We need the part that fastens a drone's plug-in arm to its socket, by hand, in the field.

Take the socket's mouth as datum. Inward, the socket carries an M42 × 1 outside thread, 10 mm long, and the hull's skin begins at 11 mm. Outward, the arm's flange, 40.6 mm across and 2.5 mm thick, seats on the mouth. Behind it follows the arm, a 38 mm aluminium tube with a 1 mm wall, backed inside by a bonded sleeve for 50 mm. The tube is straight for 67 mm, so your part can be drawn back along it.

Rotor thrust bends the joint with 41 N m. A long spigot in the socket carries most of that, but assume that the flange may pry. A 3 mm key on the spigot sits in a slot of the socket and keeps the arm from turning. The joint vibrates throughout the flight and must not work loose. It gets wet. Make 360 a year.

A threaded ring with an inner lip does the job, turned from 6061-T6. It is 49 mm across, for a good grip, and 18 mm long. Width alone isn't enough, since a smooth outside slips in a wet hand. So 24 grooves, 2.6 mm wide and 0.8 mm deep, run along it and give the fingers edges to push on. A 3 mm ball-nosed cutter mills them, in the set-up that drills the screw's hole. Under them the ring keeps at least 2.5 mm of wall. It ends 9 mm behind the mouth, 2 mm short of the hull's skin, and engages about eight turns.

Behind the thread a 3 mm relief of 42.4 mm lets the threading tool run out and gives the flange room. The lip is bored 38.4 mm, so it slides on the tube with 0.2 mm all round and bears on a ring of the flange 1.1 mm wide. If the whole 41 N m pried there, the edge would carry 41,000 / (π × 19.75²) = 33 N/mm, or 30 MPa.

Against vibration, a hole for an M3 screw runs radially through the lip, which is 6.5 mm long and 5.3 mm thick for that reason. The screw's tip presses on the arm where the sleeve backs the thin tube.

The model, in CadQuery:

```python
"""Collar. z = 0 is the face toward the hull; M42 x 1 inside, and a lip that bears on the spigot's flange."""

import cadquery as cq

thread_d = 42
flange_thick = 2.5
collar_d, collar_grip, collar_lip = 49, 9, 6.5
groove_count, groove_cutter_d, groove_depth = 24, 3, 0.8  # along the outside, for wet fingers
arm_d = 38


def half_section(points):
    """The (radius, z) outline of a round piece, to be revolved about Z."""
    return cq.Workplane("XZ").polyline(points).close()


collar_length = collar_grip + flange_thick + collar_lip
lock_screw_at = collar_length - collar_lip / 2 - 0.25

r, thread, lip, seat = collar_d / 2, thread_d / 2, arm_d / 2 + 0.2, collar_grip + flange_thick
section = half_section([
    (thread + 0.3, 0), (r - 1, 0), (r, 1), (r, collar_length - 1), (r - 1, collar_length), (lip, collar_length), (lip, seat),
    (thread + 0.2, seat), (thread + 0.2, seat - 3), (thread, seat - 3), (thread, 0.3)])
grooves = (
    cq.Workplane("XY")
    .polarArray(r - groove_depth + groove_cutter_d / 2, 180 / groove_count, 360, groove_count)  # the lock screw's hole falls between two grooves
    .circle(groove_cutter_d / 2)
    .extrude(collar_length)
)
lock_screw_hole = cq.Workplane("XZ", origin=(0, -r, lock_screw_at)).circle(1.5).extrude(-7)
collar = section.revolve(360, (0, 0, 0), (0, 1, 0)).cut(grooves).cut(lock_screw_hole)

result = collar
```
